Please design the base of the welded support that holds our take-out robot's beam over the press. Measure x from the beam's left end and y from its middle.

Underneath is a steel pedestal top, 22 mm thick, from x = −15 to 995 and y = ±215. It has an opening from x = 150 to 720, y = ±65. Above stands a hollow leg of 6 mm plate. Its sides lie at y = ±111 to ±117, and its end faces at x = 98 and 765. Two 10 mm gussets at y = ±78 run on to x = 835.

At worst, a carriage hitting its stop tips the leg toward +x with 21 kN m and pushes with 16 kN, while the overhanging arms tip it sideways with 2.7 kN m. The support must come off the pedestal and go back in the same place. Sixty a year.

Tipping toward +x lifts the end behind the leg, so fixings belong outside the leg at both ends, where a key also reaches them. The plate runs from x = 35 to 850 and is 320 wide.

Three M16 stand at x = 68 and four at x = 812. Tipping about the edge at x = 850, the first three share 21/0.782 = 27 kN, or 9 kN each, which is 57 MPa in the thread. The sideways moment adds about 3 kN to the worst of them. Two 12 mm dowels at x = 68 and 780 bring the support back to its place.

It is laser-cut from 25 mm mild steel, which welds to the leg. Welding pulls it out of flat, so the underside is faced afterwards, down to 23 mm. A 570 × 130 window matches the pedestal's opening and saves 13 kg.

CAD program (CadQuery, mm):

```python
"""Support foot."""

import cadquery as cq

CLEARANCE = {3: 3.4, 4: 4.5, 5: 5.5, 6: 6.6, 8: 9, 10: 11, 12: 13.5, 16: 17.5, 20: 22}  # ISO 273, medium


def row(count, pitch, middle=0):
    return [middle + (k - (count - 1) / 2) * pitch for k in range(count)]


FOOT_T = 23
FOOT_X, FOOT_W = (35, 850), 320
FOOT_BOLTS = [(x, y) for x, ys in ((68, row(3, 70)), (812, row(4, 80))) for y in ys]
FOOT_DOWELS = [(x, 140) for x in (68, 780)]

window = (
    cq.Workplane("XY")
    .moveTo((150 + 720) / 2, 0)
    .rect(720 - 150, 2 * 65)
    .extrude(-FOOT_T)
    .edges("|Z")
    .fillet(30)
)

plate = (
    cq.Workplane("XY")
    .moveTo(sum(FOOT_X) / 2, 0)
    .rect(FOOT_X[1] - FOOT_X[0], FOOT_W)
    .extrude(-FOOT_T)
    .pushPoints(FOOT_BOLTS)
    .hole(CLEARANCE[16])
    .pushPoints(FOOT_DOWELS)
    .hole(12 - 0.02)
    .cut(window)
)

result = plate
```
